- Stops a robot's swinging arm when it overruns upwards.
- Datum: the machined face of an aluminium A356 bracket (yield 165 MPa). Behind it a boss of 26 mm diameter, 54 mm deep, is there to hold the pin.
- The arm carries a rubber-like buffer, 26 mm wide, whose near edge passes 12 mm in front of that face. The whole width must land on the pin.
- Load across the pin, at the buffer's middle: 5.1 kN in a stall, about 10 kN in a hit at full speed.
- After a full-speed hit the pin may be scrap, but the bracket may not.
- Changed from the arm's side while the robot hangs.
- 450 a year.

The buffer's middle is 12 + 13 = 25 mm from the face, so a stall bends the pin with 5.1 kN × 25 mm = 128 N m. At 13.96 mm diameter that is 480 MPa, and a full hit gives about 940 MPa. A 12 mm pin would see over 1,400 MPa. I use 42CrMo4 hardened to 38 HRC, which is near its yield in the full hit.

The bracket sets the depth. Sunk 40 mm, the pin presses on the socket's mouth with about 138 MPa in that hit; at 30 mm it would be 214 MPa, past the casting's yield.

The pin stands out 42 mm, 4 mm beyond the buffer. An M8 tail behind a relief only keeps it in, and the plain ground shank takes the bending. A 6 mm hexagon socket in the tip lets it be screwed out from the front. It is turned, hardened, ground and nickel plated. A shallow groove runs round it near the tip.

The part in build123d (millimetres):

```python
"""Stop pin. Solid, its tip at z = 0. It is screwed in from the arm's side, and changed after a hit at full speed."""

from build123d import *

LEAD_IN = 0.5
STOP_D = 14
STOP_REACH = 42
STOP_HEAD = 7
STOP_KEY = 6
STOP_SINK = 40
STOP_PLAY = 0.04
STOP_TAIL = 13
STOP_L = STOP_REACH + STOP_SINK
STUD_RELIEF = 2.65


def level(z):
    return Plane.XY.offset(z)


def half_section(points, rounds=()):
    """A profile of (radius, z) to revolve about z; rounds are (corner, radius)."""
    with BuildSketch(Plane.XZ) as section:
        with BuildLine():
            Polyline(*points, close=True)
        make_face()
        for corner, r in rounds:
            fillet(section.vertices().sort_by_distance((*points[corner], 0))[0], r)
    return section.sketch


def bore(d, depth, lead=LEAD_IN, point=False):
    """The room of a hole that runs down from z = 0, with a chamfered mouth."""
    entry = [(d / 2 + lead, 0), (d / 2, -lead)] if lead else [(d / 2, 0)]
    with BuildPart() as hole:
        revolve(half_section([(0, 0), *entry, (d / 2, -depth), (0, -depth - (0.182 * d if point else 0))]), Axis.Z)
    return hole.part


def threaded_tail(z0, z1):
    """An M8 tail behind a shoulder at z0, with its relief and its chamfer."""
    return [(3.1, z0), (3.1, z0 + STUD_RELIEF), (4, z0 + STUD_RELIEF), (4, z1 - 0.9), (3.1, z1)]


STOP_R, STOP_GROOVE_W, STOP_GROOVE_DEPTH, STOP_KEY_DEPTH = (STOP_D - STOP_PLAY) / 2, 1.5, 0.5, 5


def key_socket(top, key):
    with BuildSketch(level(top)) as socket:
        RegularPolygon(key / 2, 6, major_radius=False)
    return socket.sketch


root = STOP_R - STOP_GROOVE_DEPTH
with BuildPart() as pin:
    revolve(half_section([(0, 0), (STOP_R - 1, 0), (STOP_R, 1), (STOP_R, STOP_HEAD), (root, STOP_HEAD), (root, STOP_HEAD + STOP_GROOVE_W), (STOP_R, STOP_HEAD + STOP_GROOVE_W),
                          (STOP_R, STOP_L - 1), (STOP_R - 1, STOP_L), *threaded_tail(STOP_L, STOP_L + STOP_TAIL), (0, STOP_L + STOP_TAIL)]), Axis.Z)
    extrude(key_socket(0, STOP_KEY), amount=STOP_KEY_DEPTH, mode=Mode.SUBTRACT)
    with Locations(Rot(180, 0, 0)):
        add(bore(STOP_KEY, STOP_KEY_DEPTH + 2, lead=0, point=True), mode=Mode.SUBTRACT)

result = pin.part
```
